- Carries about 8 kg of electronics over a robot's battery. Datum: centre of the robot; x along it, y to the right.
- It lies on two 30 mm rails at y = ±235, with M6 threads at x = ±330.
- The battery, 400 x 170 mm about the datum, must lift up past it and out to the left. Cables rise behind the battery.
- M4 screws from above for:
  - controller at (-292, -30), 150 x 150 pitch
  - computer, 2.2 kg, at (292, -60), 150 x 170
  - switch at (292, 95), 110 x 40
  - mounting rail at (±260, 185)
  - fan brackets at (±110, 261) and (±190, 261)
  - panel at (-278, -193) and (-232, -193)
- It slides in from the side with everything fitted, between frame posts that stand 760 mm apart; 30 a year.

The battery's way out shapes this piece: a bay 416 mm wide, open to the left, gives it 8 mm at each end. The bay's back edge is at y = 128. A self-adhesive rubber edging, 1.5 mm thick, covers it so that the cut steel can't chafe the cables, and leaves them 41.5 mm behind the battery. What remains is a U of 750 x 535 mm, which passes between the posts with 5 mm at each end.

Each wing is 167 mm wide and spans 440 mm between the rails. Under its own weight and the computer's, taken at mid-span, it sees 3.0 N m, which in 2 mm steel is 27 MPa and about 2 mm of sag. That is enough, so I add no folds, and the flat sheet slides in easily.

It is laser-cut and zinc-plated. Twenty M4 clinch nuts sit underneath, since nobody can hold a nut there once the shelf is in. None lies over a rail, so the sheet rests flat.

The part in build123d (millimetres):

```python
"""Shelf."""

import math
from collections import namedtuple
from build123d import *

CABINET_W = 676
FRAME_Y = 235
SHELF_L, SHELF_Y, SHELF_T, SHELF_SCREW_X = 750, (-250, 285), 2, 330
BAY_L = 416
BAY_Y = 128
BAY_R = 10
RAIL_Y = 185
RAIL_PITCH = 520
FAN_AT = (150, 280)
FAN_FEET = 80
PANEL_AT = (-255, -212)
PANEL_FEET = 46
SHELF_UNITS = {"Arm controller": ((-292, -30), -90, (150, 150)), "Computer": ((292, -60), -90, (170, 150)), "Network switch": ((292, 95), 0, (110, 40))}  # place, turn, screw pitch
PITCH = {3: 0.5, 4: 0.7, 5: 0.8, 6: 1, 8: 1.25, 20: 1.5}
CLEAR = {3: 3.4, 4: 4.5, 5: 5.5, 6: 6.6, 8: 9}
CLINCH = {3: (4.2, 6.3, 1.5), 4: (5.4, 7.9, 2)}  # self-clinching nuts: hole, body, height
CUT = Mode.SUBTRACT
FLIP = Rot(180, 0, 0)
Holes = namedtuple("Holes", "places d depth tap blind sink seat ream", defaults=(False, False, 0, None, False))  # each place's z points out of its hole


def on_grid(dx, dy, z, x=0, y=0, down=False):
    return [Pos(x + u, y + v, z) * (FLIP if down else Pos()) for u in sorted({-dx / 2, dx / 2}) for v in sorted({-dy / 2, dy / 2})]


def seen_from(place, places):
    return [place * p for p in places]


def drill(patterns):
    """Cuts hole patterns from the part in hand. A blind hole ends in the drill's point, three pitches under its thread."""
    for h in patterns:
        mouth = [(h.d / 2, 0.5)]
        if h.sink:
            mouth = [(h.sink / 2 + 0.5, 0.5), (h.d / 2, (h.d - h.sink) / 2)]
        if h.seat:
            mouth = [(h.seat[0] / 2, 0.5), (h.seat[0] / 2, -h.seat[1]), (h.d / 2, -h.seat[1])]
        core, under = (h.d - PITCH[h.d], 3 * PITCH[h.d]) if h.tap else (h.d - 0.2 * h.ream, 1)
        foot = [(core / 2, -h.depth), (core / 2, -h.depth - under), (0, -h.depth - under - 0.3 * core)] if h.blind else [(0, -h.depth)]
        tool = revolve(half_section([(0, 0.5), *mouth, (h.d / 2, -h.depth), *foot]), Axis.Z, mode=Mode.PRIVATE)
        with Locations(*h.places):
            add(tool, mode=CUT)


def outline(points, plane=Plane.XY):
    """A closed sketch through points. A point with a third number is reached by an arc of that radius, to the right if positive."""
    with BuildSketch(plane) as sketch:
        with BuildLine():
            for a, b in zip(points, [*points[1:], points[0]]):
                if math.dist(a[:2], b[:2]) > 1e-6:
                    RadiusArc(a[:2], b[:2], b[2]) if len(b) > 2 else Line(a[:2], b[:2])
        make_face()
    return sketch.sketch


def half_section(points):
    return outline(points, Plane.XZ)


def fan_feet(z):
    return on_grid(FAN_FEET, 0, z, 0, -19)


def panel_feet(z):
    return on_grid(PANEL_FEET, 0, z, 0, 19)


def unit_place(name):
    at, turn, _ = SHELF_UNITS[name]
    return Pos(*at) * Rot(0, 0, turn)


def fan_places():
    return on_grid(2 * FAN_AT[0], 0, 0, 0, FAN_AT[1])


def shelf_nuts():
    units = [p for name, (_, _, pitch) in SHELF_UNITS.items() for p in seen_from(unit_place(name), on_grid(*pitch, 0))]
    brackets = [p for fan in fan_places() for p in seen_from(fan, fan_feet(0))] + seen_from(Pos(*PANEL_AT), panel_feet(0))
    return [p * Pos(0, 0, -SHELF_T) * FLIP for p in units + on_grid(RAIL_PITCH, 0, 0, 0, RAIL_Y) + brackets]


with BuildPart() as shelf:
    with BuildSketch() as shape:
        with Locations((0, sum(SHELF_Y) / 2)):
            Rectangle(SHELF_L, SHELF_Y[1] - SHELF_Y[0])
        with Locations((0, BAY_Y)):
            Rectangle(BAY_L, CABINET_W, align=(Align.CENTER, Align.MAX), mode=CUT)
        fillet(shape.vertices(), BAY_R)
        with GridLocations(2 * SHELF_SCREW_X, 2 * FRAME_Y, 2, 2):
            Circle(CLEAR[6] / 2, mode=CUT)
    extrude(amount=-SHELF_T)
    drill([Holes(shelf_nuts(), CLINCH[4][0], SHELF_T)])

result = shelf.part
```
